Sacks land on a wide belt, and under the belt lies a thin steel bed. This part is one of the cross members that hold the bed up. It spans between two side channels whose inner faces are 1,574 mm apart. From the axis of the belt's end drums, the bed's underside is at +53 mm and the belt's returning run is at -56.5 mm, so the member lives between the two and must not touch the lower one.

A 70 kg sack falls 1.06 m and gives about 100 mm as it lands, which makes some 8 kN over 810 mm in the middle of the span. Let one member take it alone. 320 a year.

The landing sack sets the section. Spread over 810 mm of a 1,574 mm span, 8 kN bends the member with 8,000 x (1,574 / 4 - 810 / 8) = 2.34 million N mm.

A 50 x 50 x 2.5 tube would see about 345 MPa, past the 235 MPa at which S235 yields. There is height to spare, so the tube is 50 wide, 80 high and 3 mm thick, standing on edge. Its section modulus is about 15,300 mm³ and the stress 153 MPa. Its underside is at -27 mm, which leaves 29.5 mm above the returning belt.

It is sawn square to 1,574 mm and welded between the channels. The landing force is an estimate, so a drop test with full sacks should follow.

The part in OpenSCAD (millimetres):

```openscad
// Cross bed bearer, drawn along z from one end, with its 80 mm height along y. The section's middle, at x = y = 0, lies 13 mm above the axis of the belt's end drums.

$fn = 96;

eps = 0.01;

CHANNEL_T = 3;
POST = 50;
FRAME_WALL = 3;
CROSS_HALF = 790;
HEIGHT = 80;


module rectangle_rounded(w, h, r) {
    offset(r = r)
        square([w - 2 * r, h - 2 * r], center = true);
}


// Hollow section along z, its ends cut square.
module box_tube(w, h, wall, length) {
    difference() {
        linear_extrude(height = length)
            rectangle_rounded(w, h, 2 * wall);
        translate([0, 0, -eps])
            linear_extrude(height = length + 2 * eps)
                rectangle_rounded(w - 2 * wall, h - 2 * wall, wall);
    }
}


box_tube(POST, HEIGHT, FRAME_WALL, 2 * (CROSS_HALF - CHANNEL_T));
```
